Please design a holder for the proximity switch that tells a driverless stacker its mast is down. The truck may only run fast while this switch sees its target, so the holder must not bend or creep.

Heights are from the top of the steel foot plate it stands on; distances are rearwards from the switch's sensing face.

- Switch: M18 x 1 barrel, 55 long, 70 g, axis level at height 107. It is held by two nuts, 24 across flats and 4 thick.
- Target: passes 4 ahead of the sensing face. The switch's range is 8.
- A 14 mm hose crosses at heights 17 to 31 and reaches back to 33.
- The foot plate ends at 61.

Expect vibration and the odd boot or tool. The switch's gap is set at assembly. 150 a year.

The gap is 4 mm in a range of 8, so the holder may move very little. A short, thick upright is the simplest stiff answer: S235 plate, 7.94 thick, laser-cut, welded to the foot plate and coated with it. A bent bracket on screws could slip.

It stands with its front face 37 behind the sensing face. That clears the hose by 4 and leaves room for the front nut. The rear nut ends at 49, still on the 55 mm barrel.

The post is 127 high and tapers from 50 at the foot to 36 at the top. The wide foot gives a long weld where bending is greatest. The top still backs the whole nut, which is 27.7 across its corners. Its upper corners are rounded to 8.

One 18.4 mm hole at height 107 takes the barrel. The nuts set the gap, so the weld's position along the truck needn't be exact.

CAD program (CadQuery, mm):

```python
"""Switch post. z is the height above the floor: the foot plate's top is at 98.05 and the switch's axis at 205.
The post's front face is at y = 0, and the switch looks toward +y, with its sensing face at y = 37."""

import cadquery as cq

T8 = 7.94
T19 = 19.05
LEG_TOP = 79
FOOT_TOP = LEG_TOP + T19
FLAG_X = 107
HEIGHT_SWITCH = (FLAG_X, 205)


def make_switch_post():
    z = HEIGHT_SWITCH[1]
    return (
        cq.Workplane("XZ")
        .polyline([(25, FOOT_TOP), (18, z + 20), (-18, z + 20), (-25, FOOT_TOP)])
        .close()
        .extrude(T8)
        .edges("|Y").edges(">Z")
        .fillet(8)
        .faces(">Y")
        .workplane(origin=(0, 0, z))
        .hole(18.4)
    )


result = make_switch_post()
```
